Each end of an open toothed belt must be held in a steel channel on a moving table. The belt is a 3GT with 3 mm pitch, 25 mm wide, 1.25 mm thick between teeth, with round teeth 1.14 mm high; it stands on edge on the channel's floor with its back against one wall, which is 25 mm high; the wall opposite is only 5 mm high, and the top 1 mm of that is a lead-in. The channel is 12.8 mm wide and 30.5 mm long, and its floor has two M4 threads 16 mm apart, symmetrical about its middle and 7.5 mm from the wall behind the belt. The pull reaches 760 N and rises and falls with every stroke. The fitter must be able to shift a belt end by half a tooth. Two go into each of 1,000 actuators a year.

Holding 760 N by shape rather than friction takes a toothed block. Nine grooves share it at 84 N a tooth.

All grooves and both screw holes run in one direction, so a 6063-T6 extrusion forms them together. Pieces are cut 25 long, as wide as the belt, then faced and anodised.

The block is 28 long and 11.25 deep. With the belt's 1.25 it leaves 0.3 of the channel free. That is enough to slide it in, and far less than the 1.14 mm tooth, so the belt can't climb out of the grooves. The wall opposite the belt guides only the lowest 4 mm of the block; above it, the two M4 screws that clamp the block to the floor keep it upright.

The two 4.5 mm holes sit 0.75 mm, a quarter of a tooth, off the middle of the grooves. Turned over, the block moves the belt by 1.5 mm, which is the half tooth asked for, and one shape serves both ends. About 2.8 mm of metal stays between hole and groove.

CAD program (CadQuery, mm):

```python
"""Belt stopper. x = 0 is the middle of the grooves; y = 0 lies 9.5 mm from the wall behind the belt."""

import math
import cadquery as cq

CLEAR = {3: 3.4, 4: 4.5, 5: 5.5, 6: 6.6}
TABLE_L = 106
BELT_PITCH = 3
BELT_W = 25
BELT_IN = 8.25
GROOVE_H, GROOVE_R, GROOVE_FLANK, GROOVE_TIP = 1.2, 0.95, 12, 0.3  # the 3GT groove, 0.06 deeper than the belt's tooth is high
HOLDER_L = 30.5
STOPPER_L, STOPPER_BACK, STOPPER_TEETH, STOPPERS_APART = 28, 3, 9, 45 * BELT_PITCH
STOPPER_SCREWS = [(-8, -2), (8, -2)]
HOLDER_X = (TABLE_L + HOLDER_L) / 2
STOPPER_HOLES = [(x + HOLDER_X - STOPPERS_APART / 2, y) for x, y in STOPPER_SCREWS]  # a quarter tooth off the middle: turned over, a stopper shifts its end of the belt by half a tooth


def tooth_groove():
    """A 3GT groove, sunk toward +y from a land at y = 0."""
    flank = math.radians(GROOVE_FLANK)
    apex = GROOVE_R / math.sin(flank) + GROOVE_H - GROOVE_R
    mouth = (GROOVE_H + apex) * math.tan(flank)
    return (
        cq.Workplane("XY")
        .polyline([(-mouth, -GROOVE_H), (mouth, -GROOVE_H), (0, apex)])
        .close()
        .extrude(BELT_W)
        .edges("|Z and >Y")
        .fillet(GROOVE_R)
    )


stopper = (
    cq.Workplane("XY", origin=(0, -BELT_IN, 0))
    .box(STOPPER_L, BELT_IN + STOPPER_BACK, BELT_W, centered=(True, False, False))
    .edges("|Z and >Y")
    .fillet(1)
)

# a groove for each of nine belt teeth
groove = tooth_groove()
for i in range(STOPPER_TEETH):
    x = (i - (STOPPER_TEETH - 1) / 2) * BELT_PITCH
    stopper = stopper.cut(groove.translate((x, -BELT_IN, 0)))

stopper = stopper.edges("|Z and <Y").fillet(GROOVE_TIP)

result = (
    stopper.faces(">Z")
    .workplane(origin=(0, 0, 0))
    .pushPoints(STOPPER_HOLES)
    .hole(CLEAR[4])
)
```
